We need the belly cover of an underwater scooter. It closes the hull under the battery and comes off by wet thumb. 30,000 a year.

Datum: x from the middle plane, y aft, z up. The hull skin to continue is 88 mm wide and lowest at z 56.5. The shell's edge runs at z 85 from y −34 (−35.4 at the belly) to 98, rises to z 113 at y 126 and stays level to the tail at y 179.5. Its ledge is 2.8 thick and has four slots: x ±32.8 to ±36.5, y −8.4 to 3.8 and 73.6 to 85.8. On each slot's outer wall a ridge of 1 mm radius stands 0.6 proud, at y −3 and 79.

The 0.9 kg pack, 59.6 wide from y −30.9 to 116.6, has its underside at z 67.5 and may rest on the cover. Between y −12 and 100 its ribs reach down to z 62. The bay floods with sea water and sand.

The slots are longer than a holding hook needs, so the cover can rise into them and then slide. Four L-shaped hooks, 2.2 mm thick, enter with the cover 4.5 mm aft. Pushed ahead, their 3.9 mm toes lie 3.5 mm over the ledge. A ridge on each hook clicks past the slot's own with 0.5 mm of overlap, so nothing loose is needed to hold the cover shut.

PC-ABS, injection moulded and painted, gives a tough 2.3 mm skin that matches the hull. The parting follows the rim, and a slide on each side frees the toes.

Short ribs at y −21 and 106 end 0.2 mm under the pack's four corners and carry it if it drops, clear of its own ribs. An arrow sunk 0.5 mm in the underside, with raised thumb ribs, shows the way to push it off. Two 3 mm holes drain the floor.

CAD program (CadQuery, mm):

```python
"""Battery cover."""

import math
import cadquery as cq

WALL = 2.8
LEAN = math.tan(math.radians(0.75))  # draft on ribs, bosses and bores
END_LEAN = math.tan(math.radians(2))  # draft at the ends of the sculpted shells
HULL = [(-51, 6, 90, 81.5), (-50.6, 16, 98, 80), (-49.5, 26, 106, 77.5), (-47, 33, 116, 74.5), (-42, 37.5, 128, 69), (-35, 40.5, 137.5, 63.5),
        (-25, 42.5, 143.5, 59.5), (-10, 43.5, 147, 57.5), (15, 44, 148, 56.5), (60, 44, 148, 56.5), (100, 42, 147, 57), (127, 38.5, 145.5, 59.5),
        (150, 33.5, 143, 67), (166, 26.5, 141, 79), (176, 16.5, 138, 93), (179.5, 7, 133, 104)]
BELLY = [(0, 0), (0.006, 0.25), (0.022, 0.58), (0.09, 0.865), (0.28, 0.99), (0.5, 1.005)]  # poles of a section, as shares of its width and height
COVER_WALL = 2.3
SEAM_Z = 116.5  # between the upper and the lower shell
COVER_Z = 85  # between the lower shell and the battery cover; the upper seam dives to it at the nose
DIVE = (-44, 8)  # y over which it dives
TAIL_Z = 113
COVER_EDGE = [(-38, 25, 0), (260, 25, 0), (260, TAIL_Z, 0), (126, TAIL_Z, 20), (98, COVER_Z, 20), (-34, COVER_Z, 4)]  # y, z, radius
THUMB_PAD, THUMB_PAD_DEEP = [(0, -8), (-11.5, -29.5), (11.5, -29.5)], 0.5  # the arrow under the cover, which points the way that it slides off
GRIP_RIBS = [(-26.5, 15), (-23, 11.5), (-19.5, 8), (-16, 4.5)]  # y and length of the thumb ribs in it
HOOKS_Y = (-8, 74)
HOOK_X, HOOK_LONG, HOOK_TOE, HOOK_TOP = (33.6, 35.8), 7, 3.9, COVER_Z + 7.5
DETENT_D, DETENT, DETENT_Y = 2, 0.6, 3.5  # a ridge on each hook clicks past one in its slot; 20 N in all
CRADLES_Y, CRADLE_X, CRADLE_PLAY = (-21, 106), 12, 0.2  # ribs in the cover under the pack's four corners
DRAIN, DRAIN_D = (7, 92), 3  # in the cover's floor
PACK_HALF = 29.8
PACK_Z = 67.5


def eased(rows, count=300):
    """Rows at even steps, on curves that pass through the given ones and never overshoot them."""
    steps = [math.hypot(b[0] - a[0], max(abs(v - u) for u, v in zip(a[1:], b[1:]))) for a, b in zip(rows, rows[1:])]
    rates = [[(v - u) / h for u, v in zip(a, b)] for a, b, h in zip(rows, rows[1:], steps)]
    slopes = [rates[0], *([2 * p * q / (p + q) if p * q > 0 else 0 for p, q in zip(a, b)] for a, b in zip(rates, rates[1:])), rates[-1]]
    run, out = [0], []
    for h in steps:
        run.append(run[-1] + h)
    for i in range(count + 1):
        here = run[-1] * i / count
        k = min(sum(r <= here for r in run), len(steps)) - 1
        h, t = steps[k], (here - run[k]) / steps[k]
        out.append([(1 + 2 * t) * (1 - t) ** 2 * a + t * (1 - t) ** 2 * h * p + t * t * (3 - 2 * t) * b + t * t * (t - 1) * h * q
                    for a, b, p, q in zip(rows[k], rows[k + 1], slopes[k], slopes[k + 1])])
    return out


def row_at(rows, s):
    k = min(max(sum(r[0] <= s for r in rows), 1), len(rows) - 1)
    a, b = rows[k - 1], rows[k]
    return [u + (v - u) * (s - a[0]) / (b[0] - a[0]) for u, v in zip(a, b)]


def shrunk(rows, wall, count):
    """Stations along close rows, moved in by wall: how far along each is (-1 to 1), where, its left and right, and the rows within wall of it."""
    first, last = rows[0][0], rows[-1][0]
    for k in range(count + 1):
        along = 2 * (rows[round(k * (len(rows) - 1) / count)][0] - first) / (last - first) - 1
        s = (first + last) / 2 + along * ((last - first) / 2 - wall)
        ball = [(row_at(rows, s + wall * math.sin(a * math.pi / 24)), wall * math.cos(a * math.pi / 24)) for a in range(-12, 13)]
        yield along, s, max(r[1] + w for r, w in ball), min(r[2] - w for r, w in ball), ball


def section(poles):
    """A cubic B-spline with these poles and even knots, closed by a straight line."""
    p, spans = [cq.Vector(*pole) for pole in poles], len(poles) - 3
    points = [p[0], (p[1] * 3 + p[2] * 7 + p[3] * 2) / 12,
              *((a + b * 4 + c) / 6 for a, b, c in zip(p[2:-4], p[3:-3], p[4:-2])),
              (p[-4] * 2 + p[-3] * 7 + p[-2] * 3) / 12, p[-1]]
    tangents = [(p[1] - p[0]) * (3 * spans), (p[-1] - p[-2]) * (3 * spans)]
    curve = cq.Edge.makeSpline(points, tangents=tangents, parameters=[k / spans for k in range(spans + 1)], scale=False)
    return cq.Wire.assembleEdges([curve, cq.Edge.makeLine(p[-1], p[0])])


def seam_z(y):
    """Height of the seam between the shells along the hull."""
    t = min(max((y - DIVE[0]) / (DIVE[1] - DIVE[0]), 0), 1)
    return COVER_Z + (SEAM_Z - COVER_Z) * t * t * (3 - 2 * t)


def hull(wall=0.0):
    """The smooth solid below the seam; wall shrinks it all round."""
    rows = [(y, -half, half, seam_z(y), bottom) for y, half, _, bottom in eased(HULL)]
    poles, wires = BELLY + [(1 - u, v) for u, v in BELLY[-2::-1]], []
    for along, y, left, right, ball in shrunk(rows, wall, 50):
        crest = max(r[4] + w for r, w in ball)
        base = row_at(rows, y)[3] + 1 + 0.2 * wall  # the solid reaches past the seam, and is trimmed there
        wires.append(section([(left + u * (right - left), y - along * END_LEAN * v * abs(crest - base), base + v * (crest - base))
                              for u, v in poles]))
    return cq.Workplane(obj=cq.Solid.makeLoft(wires))


def rib(x0, x1, y0, y1, top, deep):
    """A drafted wall with its free edge at the top, which grows toward its root, deep below it."""
    grow = 2 * LEAN * deep
    return (
        cq.Workplane("XY", origin=((x0 + x1) / 2, (y0 + y1) / 2, top))
        .rect(x1 - x0, y1 - y0)
        .workplane(offset=-deep)
        .rect(x1 - x0 + grow, y1 - y0 + grow)
        .loft(ruled=True)
    )


def cover_zone(half=45.5):
    """The space that belongs to the battery cover."""
    zone = cq.Workplane("YZ", origin=(-half, 0, 0)).polyline([(y, z) for y, z, _ in COVER_EDGE]).close().extrude(2 * half)
    for y, z, r in COVER_EDGE:
        if r:
            zone = zone.edges(cq.selectors.NearestToPointSelector((0, y, z))).fillet(r)
    return zone


ledge = COVER_Z + WALL + 0.1
ridge_long = ledge + 0.5 - PACK_Z
ridges = [
    cq.Workplane(obj=cq.Solid.makeCone(
        DETENT_D / 2 + LEAN * 2 / 3 * ridge_long, DETENT_D / 2, ridge_long,
        cq.Vector(HOOK_X[1] + DETENT - DETENT_D / 2, y + DETENT_Y, PACK_Z), cq.Vector(0, 0, 1),
    ))
    for y in HOOKS_Y
]

skin = hull()

room = hull(COVER_WALL)
blades = [rib(*HOOK_X, y - HOOK_TOE, y + HOOK_LONG, COVER_Z + 1, 22) for y in HOOKS_Y]  # the hooks' blades
cradles = [rib(CRADLE_X, PACK_HALF + 3, y - 0.7, y + 0.7, PACK_Z - CRADLE_PLAY, 14) for y in CRADLES_Y]
for wall in blades + ridges + cradles:
    room = room.cut(wall).cut(wall.mirror("YZ"))

arrow = cq.Workplane("XY", origin=(0, 0, 50)).polyline(THUMB_PAD).close().extrude(20).edges("|Z").fillet(1)
for y, long in GRIP_RIBS:
    arrow = arrow.cut(cq.Workplane("XY", origin=(0, y, 49)).rect(long, 1.6).extrude(22).edges("|Z").fillet(0.5))
arrow = arrow.cut(skin.translate((0, 0, THUMB_PAD_DEEP)))

drains = (
    cq.Workplane("XY", origin=(0, 0, 50))
    .pushPoints([(-DRAIN[0], DRAIN[1]), DRAIN])
    .circle(DRAIN_D / 2)
    .extrude(13)
)
cover = skin.cut(room).cut(arrow).intersect(cover_zone()).cut(drains)

hook = [(0, COVER_Z), (HOOK_LONG, COVER_Z), (HOOK_LONG, HOOK_TOP - 1), (HOOK_LONG - 1, HOOK_TOP), (1 - HOOK_TOE, HOOK_TOP), (-HOOK_TOE, HOOK_TOP - 1),
        (-HOOK_TOE, ledge + 0.5), (1 - HOOK_TOE, ledge), (0, ledge)]
for y in HOOKS_Y:
    blade = (
        cq.Workplane("YZ", origin=(HOOK_X[0], 0, 0))
        .polyline([(y + dy, z) for dy, z in hook])
        .close()
        .extrude(HOOK_X[1] - HOOK_X[0])
    )
    cover = cover.union(blade).union(blade.mirror("YZ"))

above = cq.Workplane("XY", origin=(0, -40, COVER_Z)).box(50, 150, 10, centered=False)
for ridge in ridges:
    tip = ridge.intersect(above)
    cover = cover.union(tip).union(tip.mirror("YZ"))

result = cover
```
